Between every two air bellows on a rehabilitation glove, a rigid piece must hold both necks and stand on the cloth. 180,000 a year.

Datum: the middle of the joint on the bellows' centre line; x along it, y left, z away from the skin.
- Necks: 8.6 mm across and plain from 3.95 to 6.8 mm on either side, with swellings of up to 9.4 mm next to that.
- Folds, 18 mm across, start at x = ±9.75.
- Cloth: convex, 54 mm radius, 11.5 mm under the centre line. The piece is fixed to it.
- A clip closes over each neck: 2.2 mm wide, with a 1.6 mm eye at y 6.4, z 1.2. Its hook's upper face runs from y -5.7, z -2.6 to y -4.85, z -2.45.
- Another row may stand 20 mm to the side.

At 150 kPa one bellows alone can push with 25 N. Chains must drop in from above. Sweat and wiping water must not collect.

The chain drops in from above, so each neck gets an open half-round cradle, 2.4 mm wide, on its plain length. Cheeks at both sides guide the clip and shield its hook; they are bored to 10 mm to clear the beads. A 1.5 mm pin takes the eye, and a tooth raked by 10 degrees draws the hook in.

PA6, injection moulded, is tough enough for small pins and teeth. Pin and tooth are undercuts, so the clip's slot runs right through the foot. The mould reaches under them from below, and no slide is needed at this volume.

The foot is 29 x 16 x 1.4 mm and follows the cloth. It is sewn on by the 7 mm that it runs past the walls at each end, where a needle can reach before the bellows go in. The thread lies in a groove with a 0.6 mm floor. The two grooves are 24 mm apart and, on the curve, 12.8 mm under the centre line. So 25 N lifts one tack with 25 x 12.8 / 24 = 13 N, and pulls each along the cloth with about 12.5 N.

The post between the cradles is hollow, to keep walls even, and drains through a 2 mm hole.

CAD program (FreeCAD, mm):

```python
"""Middle seat. What is said below of tubes, inlet and tip is for two other seats, at the ends of a chain of bellows."""

import math

import FreeCAD as App
import Part
from FreeCAD import Vector

FOLDS = 10
PITCH = 3.3
CURVE = 45
CURVE_RADIUS = FOLDS * PITCH / math.radians(CURVE)
NECK_LENGTH = 9.25
FLANGE = 1
STATION = 2 * NECK_LENGTH + FLANGE  # the rigid length between two bellows
LEAD_IN = 0.5
DRAFT = 1
AXIS_HEIGHT = 11.5  # the chain's centre line over the cloth
CRADLE_AT, CRADLE_WIDTH = 5.3, 2.4
CRADLE_D = 8.6  # a neck swells to 8.6 on its spigot, a tube to 7.9
CHEEK, CHEEK_BORE = 1, 10  # a cheek at each side of a cradle guides the clip, shields its hook and braces the foot
PIN_AT, PIN_D, BOSS_D = (6.4, 1.2), 1.5, 2.4  # the hinge, at the left
LIP_DEPTH, LIP_OUT = 0.9, 5.6
TOOTH_ROOT, TOOTH_DEPTH, TOOTH_RAKE = 4.8, 2.4, 10  # the catch, at the right; its rake draws the hook in
POST_WIDTH, POST_WALL, DECK_DEPTH, DRAIN_D = 6.4, 1.1, 5.8, 2  # the hollow post drains through its deck
FOOT_WIDTH, FOOT_THICKNESS, FOOT_RADIUS = 16, 1.4, 2.5
SEWING_FLANGE, TACK_AT = 7, 4.5  # the foot runs out this far under each bellows, and is bar tacked this far from the nearest wall
TACK_LENGTH, TACK_GROOVE, TACK_WEB = 13, 2, 0.6  # the needle goes through the floor of a groove, in which the thread lies
STATION_RADIUS = CURVE_RADIUS + STATION / 2 / math.tan(math.radians(CURVE) / 2)  # a chain's stations lie on this circle
KNIT_RADIUS = STATION_RADIUS - AXIS_HEIGHT  # and the knit's outer face on this one


def round_knit(angle):
    """From one place on the curved knit to the place that far ahead."""
    turn = App.Placement(Vector(0, 0, -KNIT_RADIUS), App.Rotation(Vector(0, 1, 0), angle))
    return turn * App.Placement(Vector(0, 0, KNIT_RADIUS), App.Rotation())


def flipped(points):
    return [(-x, r) for x, r in points[::-1]]


CRADLES = (-CRADLE_AT, CRADLE_AT)
YOKE_LENGTH, YOKE_HALF, SEAT_DEPTH = CRADLE_WIDTH + 2 * CHEEK, PIN_AT[0] + BOSS_D / 2, AXIS_HEIGHT + 3
TOOTH_TIP = (-LIP_OUT, -TOOTH_DEPTH - (LIP_OUT - TOOTH_ROOT) * math.tan(math.radians(TOOTH_RAKE)))
LEAN = math.tan(math.radians(DRAFT))


def prism_along_x(points, reach):
    """A prism over (y, z) points, that far to each side of x = 0."""
    corners = [Vector(-reach, y, z) for y, z in points]
    return Part.Face(Part.makePolygon(corners + corners[:1])).extrude(Vector(2 * reach, 0, 0))


def prism_along_y(points, reach):
    """A prism over (x, z) points, that far to each side of y = 0."""
    corners = [Vector(x, -reach, z) for x, z in points]
    return Part.Face(Part.makePolygon(corners + corners[:1])).extrude(Vector(0, 2 * reach, 0))


def rounded_rectangle(length, width, radius, x, z):
    """A wire centred on (x, 0, z)."""
    a, b = length / 2, width / 2
    c, d = a - radius, b - radius
    k = radius * math.sqrt(0.5)

    def at(u, v):
        return Vector(x + u, v, z)

    curves = [
        Part.LineSegment(at(-c, -b), at(c, -b)),
        Part.Arc(at(c, -b), at(c + k, -d - k), at(a, -d)),
        Part.LineSegment(at(a, -d), at(a, d)),
        Part.Arc(at(a, d), at(c + k, d + k), at(c, b)),
        Part.LineSegment(at(c, b), at(-c, b)),
        Part.Arc(at(-c, b), at(-c - k, d + k), at(-a, d)),
        Part.LineSegment(at(-a, d), at(-a, -d)),
        Part.Arc(at(-a, -d), at(-c - k, -d - k), at(-c, -b)),
    ]
    return Part.Wire([curve.toShape() for curve in curves])


def tack_outline(radius, z):
    """A slot along y, with ends of that radius."""
    h = (TACK_LENGTH - TACK_GROOVE) / 2
    curves = [
        Part.LineSegment(Vector(radius, -h, z), Vector(radius, h, z)),
        Part.Arc(Vector(radius, h, z), Vector(0, h + radius, z), Vector(-radius, h, z)),
        Part.LineSegment(Vector(-radius, h, z), Vector(-radius, -h, z)),
        Part.Arc(Vector(-radius, -h, z), Vector(0, -h - radius, z), Vector(radius, -h, z)),
    ]
    return Part.Wire([curve.toShape() for curve in curves])


def under_seat(lift=0):
    """All that lies under a seat, up to that height over the knit; past a tip seat's middle the knit runs straight."""
    return Part.makeCylinder(KNIT_RADIUS + lift, 4 * FOOT_WIDTH, Vector(0, -2 * FOOT_WIDTH, -STATION_RADIUS), Vector(0, 1, 0))


def yoke(bore):
    """A cradle between two cheeks, with the hinge pin at its left and the catch's tooth at its right."""
    (pin_y, pin_z), inner, base = PIN_AT, CHEEK_BORE / 2, YOKE_HALF + SEAT_DEPTH * LEAN
    left = [(base, -SEAT_DEPTH), (YOKE_HALF, pin_z), (pin_y - BOSS_D / 2, pin_z), (inner, -LIP_DEPTH)]
    right = [(-inner, -LIP_DEPTH), (-inner - LEAD_IN, 0), (-YOKE_HALF, 0), (-base, -SEAT_DEPTH)]
    corners = [Vector(-YOKE_LENGTH, y, z) for y, z in left[2:] + right + left[:2]]
    boss = Part.Arc(corners[-1], Vector(-YOKE_LENGTH, pin_y, pin_z + BOSS_D / 2), corners[0]).toShape()
    outline = Part.Wire(Part.makePolygon(corners).Edges + [boss])
    part = Part.Face(outline).extrude(Vector(2 * YOKE_LENGTH, 0, 0))

    low, high = YOKE_LENGTH / 2 + SEAT_DEPTH * LEAN, YOKE_LENGTH / 2 - SEAT_DEPTH * LEAN
    part = part.common(prism_along_y([(-low, -SEAT_DEPTH), (low, -SEAT_DEPTH), (high, SEAT_DEPTH), (-high, SEAT_DEPTH)], FOOT_WIDTH))
    part = part.cut(Part.makeCylinder(bore / 2, 2 * YOKE_LENGTH, Vector(-YOKE_LENGTH, 0, 0), Vector(1, 0, 0)))
    for x in (CRADLE_WIDTH / 2, -CRADLE_WIDTH / 2 - 2 * CHEEK):  # room for the beads
        part = part.cut(Part.makeCylinder(inner, 2 * CHEEK, Vector(x, 0, 0), Vector(1, 0, 0)))
    return part


def clip_way():
    """The slot between two cheeks, all round the cradle; it widens by its draft and runs out through the foot, where the mould reaches under pin and tooth."""
    post = [(POST_WIDTH / 2, -SEAT_DEPTH), (POST_WIDTH / 2, -DECK_DEPTH)]
    lips = [(LIP_OUT, -DECK_DEPTH), (LIP_OUT, -LIP_DEPTH), (-LIP_OUT + LEAD_IN, -LIP_DEPTH), (-LIP_OUT, -LIP_DEPTH - LEAD_IN), TOOTH_TIP, (-TOOTH_ROOT, -TOOTH_DEPTH), (-TOOTH_ROOT, -DECK_DEPTH)]
    wall = [(CRADLE_WIDTH / 2, SEAT_DEPTH), (CRADLE_WIDTH / 2, TOOTH_TIP[1]), (CRADLE_WIDTH / 2 + (SEAT_DEPTH + TOOTH_TIP[1]) * LEAN, -SEAT_DEPTH)]
    slot = prism_along_y(wall + flipped(wall), FOOT_WIDTH)
    slot = slot.cut(prism_along_x(post + lips + flipped(post), CRADLE_WIDTH))
    return slot.cut(Part.makeCylinder(PIN_D / 2, 2 * CRADLE_WIDTH, Vector(-CRADLE_WIDTH, *PIN_AT), Vector(1, 0, 0)))


first, last = CRADLES[0] - YOKE_LENGTH / 2, CRADLES[-1] + YOKE_LENGTH / 2
middle, length = (first + last) / 2, last - first

foot = Part.makeBox(length + 2 * SEWING_FLANGE, FOOT_WIDTH, SEAT_DEPTH, Vector(first - SEWING_FLANGE, -FOOT_WIDTH / 2, -SEAT_DEPTH))
rear = [e for e in foot.Edges if e.CenterOfMass.x < first - SEWING_FLANGE + 0.01 and abs(e.CenterOfMass.y) > FOOT_WIDTH / 2 - 0.01]
part = foot.makeFillet(FOOT_RADIUS, rear).common(under_seat(FOOT_THICKNESS))

for x in (first - TACK_AT, last + TACK_AT):
    place = round_knit(math.degrees(math.asin(x / KNIT_RADIUS)))
    widening = FOOT_THICKNESS * math.tan(math.radians(20))
    groove = Part.makeLoft([
        tack_outline(TACK_GROOVE / 2, TACK_WEB),
        tack_outline(TACK_GROOVE / 2 + widening, TACK_WEB + FOOT_THICKNESS),
    ], True, True)
    groove.Placement = App.Placement(Vector(0, 0, -AXIS_HEIGHT), App.Rotation()) * place
    part = part.cut(groove)

post = Part.makeBox(length, POST_WIDTH, SEAT_DEPTH - DECK_DEPTH, Vector(first, -POST_WIDTH / 2, -SEAT_DEPTH))
part = part.fuse(post).removeSplitter()

for x in CRADLES:
    part = part.fuse(yoke(CRADLE_D).translated(Vector(x, 0, 0))).removeSplitter()
    part = part.cut(clip_way().translated(Vector(x, 0, 0)))

hollow_height = SEAT_DEPTH - DECK_DEPTH - POST_WALL
inset = hollow_height * LEAN
hollow_length, hollow_width = length - 2 * POST_WALL, POST_WIDTH - 2 * POST_WALL
hollow = Part.makeLoft([
    rounded_rectangle(hollow_length, hollow_width, POST_WALL / 2, middle, -SEAT_DEPTH),
    rounded_rectangle(hollow_length - 2 * inset, hollow_width - 2 * inset, POST_WALL / 2 - inset, middle, -SEAT_DEPTH + hollow_height),
], True, True)
part = part.cut(hollow)
part = part.cut(Part.makeCylinder(DRAIN_D / 2, 3 * POST_WALL, Vector(middle, 0, -DECK_DEPTH - 1.5 * POST_WALL)))
part = part.cut(under_seat())

result = part.removeSplitter()
Part.show(result)
```
